When a cleaning robot works with its rear brush head off, an ultrasonic sensor on the bare rear wall must watch for the roof array's edge. Hold that sensor.

Datum: the wall's face, midway between two M4 threads that are 51 mm apart on a level line.

- The sensor looks straight down. It is 40 mm (out from the wall) x 36 x 18 high, 30 g, with four M3 threads in its back at 30 x 28 mm.
- Its lead enters the wall 20 mm below the datum.
- Plugs in the wall's sockets begin 35 mm to each side.
- With the head fitted, there is 80 mm of room out from the wall.
- A knock or a careless hand: 50 N down on the outer end.
- Rain and spray; 200 a year.

An angle does this with one fold: a flange on the wall and a shelf with the sensor under it. It is laser-cut from 3 mm 5052-H32, folded and coated.

The part is 62 mm wide, enough for the 51 mm screw pitch, and 4 mm clear of the plugs. The shelf's underside is 12 mm below the wall screws, so a key reaches their heads above it.

The shelf reaches 48 mm from the wall. The sensor's holes are centred at 26 mm, which leaves 6 mm between sensor and wall for the lead and covers the sensor's outer edge by 2 mm.

A 50 N push at the tip acts 45 mm from the flange: 2,250 N mm on a 62 x 3 section, or 24 MPa. The outer corners are rounded to 9 mm.

The model, in CadQuery:

```python
"""Wall sensor bracket."""

import cadquery as cq

SENSOR_T = 3
SENSOR_W = 62
SENSOR_SCREW_Y = 25.5
SENSOR_RISE = 12
WALL_SENSOR_REACH = 48
SENSOR_HOLES = [(x, y) for x in (-15, 15) for y in (-14, 14)]
CLEAR = {3: 3.4, 4: 4.5, 5: 5.5, 6: 6.6}


def sensor_x(reach):
    return reach - 22


reach = WALL_SENSOR_REACH

t = SENSOR_T
bracket = (
    cq.Workplane("XZ")
    .polyline([
        (0, 7),
        (0, -SENSOR_RISE),
        (reach, -SENSOR_RISE),
        (reach, t - SENSOR_RISE),
        (t, t - SENSOR_RISE),
        (t, 7),
    ])
    .close()
    .extrude(SENSOR_W / 2, both=True)
)

# The inside radius is one thickness.
bracket = bracket.edges(cq.selectors.NearestToPointSelector((t, 0, t - SENSOR_RISE))).fillet(t)
bracket = bracket.edges("|Y and <X and <Z").fillet(2 * t)
bracket = bracket.edges("|Z and >X").fillet(9)

wall_holes = (
    cq.Workplane("YZ")
    .pushPoints([(s * SENSOR_SCREW_Y, 0) for s in (-1, 1)])
    .circle(CLEAR[4] / 2)
    .extrude(t)
)
sensor_holes = (
    cq.Workplane("XY", origin=(sensor_x(reach), 0, -SENSOR_RISE))
    .pushPoints(SENSOR_HOLES)
    .circle(CLEAR[3] / 2)
    .extrude(t)
)

result = bracket.cut(wall_holes).cut(sensor_holes)
```
